The drone's parcel box is used once, should cost less than €3 and hangs under the aircraft from two tongues. Please design the open box; a separate lid drops in, with 45 mm flaps inside the walls and slots that match the box's.

It must take a tray of 250 × 340 × 180 mm. The tongues enter from left and right at mid-length. They are 4 mm thick and taper from 30 mm to 16 mm wide, with their tips 268 mm apart. Take their top faces as datum. The aircraft's belly is 15.6 mm above them and the ground 245 mm below; keep the floor at least 30 mm off the ground. The space is 290 mm wide between the latch housings and 395 mm long between the end guides.

Box and contents weigh 2.5 kg. In a hard climb this becomes 54 N, shared by the tongues. Staff open the lid by hand. 400 a year go out with new aircraft.

A one-way box at this price means card: one blank, 1 mm thick, laser-cut, scored and folded, with no cutting die to pay for.

Outside it is 284 × 392 × 223 mm, which leaves 3 mm to the latch housings and 1.5 mm to the guides at each end. The end walls carry 30 mm flaps, glued inside the long walls. They stop 45 mm below the rim, so the lid's two side flaps stand on them.

Each long wall has a slot, 30 × 8 mm, with its upper edge 15 mm below the rim. The rim then clears the belly by 0.6 mm, and the floor hangs 37 mm above the ground. The slot is twice the tongue's thickness, so the tongue finds it easily. Each upper edge carries 27 N; sheared along two 15 mm lines, the card sees 27 / 30 = 0.9 MPa.

A thumb notch of 15 mm radius at each end opens the lid. The floor is plain, and only the folds are scored. A score 0.3 mm deep across the floor would leave 0.7 mm, with only 0.7² = 49% of the plain card's bending strength. Solid card sags under a soft load, so the floor needs a load test.

CAD program (CadQuery, mm):

```python
"""Parcel box. Floor at z = 0. The end walls carry flaps that are glued inside the long walls."""

import cadquery as cq

BOX_W, BOX_L, BOX_Z, BOX_TOP, CARD, TUCK, GLUE_FLAP = 284, 392, 37, 260, 1, 45, 30
THUMB_R = 15
SLOT_W, SLOT_H, SLOT_TOP = 30, 8, 245

BOX_H = BOX_TOP - BOX_Z
FOLD = 2 * CARD  # a fold's outer radius
FLAP_SPAN = (FOLD + 3, BOX_H - TUCK)  # the lid's flaps stand on the glue flaps


def folded(workplane, width, height):
    """The outline of a strip of card bent at right angles into a U, standing on the workplane's x axis."""
    x = width / 2
    return (
        workplane.moveTo(-x, height)
        .vLineTo(FOLD)
        .tangentArcPoint((FOLD, -FOLD))
        .hLineTo(x - FOLD)
        .tangentArcPoint((FOLD, FOLD))
        .vLineTo(height)
        .hLine(-CARD)
        .vLineTo(FOLD)
        .tangentArcPoint((-CARD, -CARD))
        .hLineTo(FOLD - x)
        .tangentArcPoint((-CARD, CARD))
        .vLineTo(height)
        .close()
    )


mid = CARD / 2
inner = BOX_W / 2 - mid - CARD - 0.1

long_walls = folded(cq.Workplane("XZ"), BOX_W, BOX_H).extrude(BOX_L / 2 - FOLD, both=True)
end_walls = folded(cq.Workplane("YZ"), BOX_L, BOX_H).extrude(inner + mid - FOLD, both=True)
glue_flaps = folded(
    cq.Workplane("XY", origin=(0, -BOX_L / 2, FLAP_SPAN[0])), 2 * (inner + mid), GLUE_FLAP + mid
).extrude(FLAP_SPAN[1] - FLAP_SPAN[0])

box_slots = cq.Workplane("XY").box(2 * BOX_W, SLOT_W, SLOT_H).translate((0, 0, SLOT_TOP - BOX_Z - SLOT_H / 2))
thumb_cut = cq.Workplane("XZ", origin=(0, 0, BOX_H)).circle(THUMB_R).extrude(BOX_L, both=True)

result = (
    long_walls.union(end_walls)
    .union(glue_flaps)
    .union(glue_flaps.mirror("XZ"))
    .cut(box_slots)
    .cut(thumb_cut)
)
```
